Four identical posts hold the stage deck of a plate reader above its base plate. The microscope stands on the base and looks up at plates that ride on the deck, so the two must stay parallel and must not shift sideways.

Both plates are aluminium, 8 mm thick, with 6.6 mm holes in line with each other. Their facing sides are 114 mm apart. The deck and all that it carries weigh about 17 kg. If a hand stops the moving plate carrier, the deck is pushed sideways with up to 45 N; it should then move less than 0.05 mm. The posts stand indoors, in dry air. Build rate is 2,400 posts a year.

Weight hardly counts here: 170 N over four posts is about 43 N each. Sideways stiffness and square ends decide the shape.

The post is a plain 16 mm bar of 6061-T6, turned to 114 mm. With both ends clamped, 45 N moves the deck by F L³ / (4 x 12 E I) = 45 x 114³ / (48 x 69,000 x 3,217) = 0.006 mm. That leaves room for joints that are less than rigid.

Each end is tapped M6, 14 mm deep. An M6 x 20 screw through an 8 mm plate uses 12 mm of that, twice its diameter. Between the plate's 6.6 mm hole and the post's chamfer, a flat ring (15 - 6.6) / 2 = 4.2 mm wide bears on the plate and keeps the post upright.

Both ends are alike, so the post cannot go in the wrong way up. The 0.5 mm chamfers take off burrs that would hold it off its seat. Turning faces both ends square to the axis.

The part in FreeCAD (millimetres):

```python
"""Deck post."""

import FreeCAD as App
import Part
from FreeCAD import Vector

BASE_Z = 30


def rod(d, z0, z1):
    return Part.makeCylinder(d / 2, z1 - z0, Vector(0, 0, z0))


BASE_T = 8
DECK_Z = 152
BASE_TOP = BASE_Z + BASE_T


def post(d, length, thread, deep):
    part = rod(d, 0, length)
    rims = [e for e in part.Edges if isinstance(e.Curve, Part.Circle)]
    part = part.makeChamfer(0.5, rims)
    part = part.cut(rod(thread, 0, deep))
    return part.cut(rod(thread, length - deep, length))


def make_deck_post():
    return post(16, DECK_Z - BASE_TOP, 6, 14)


result = make_deck_post()
Part.show(result)
```
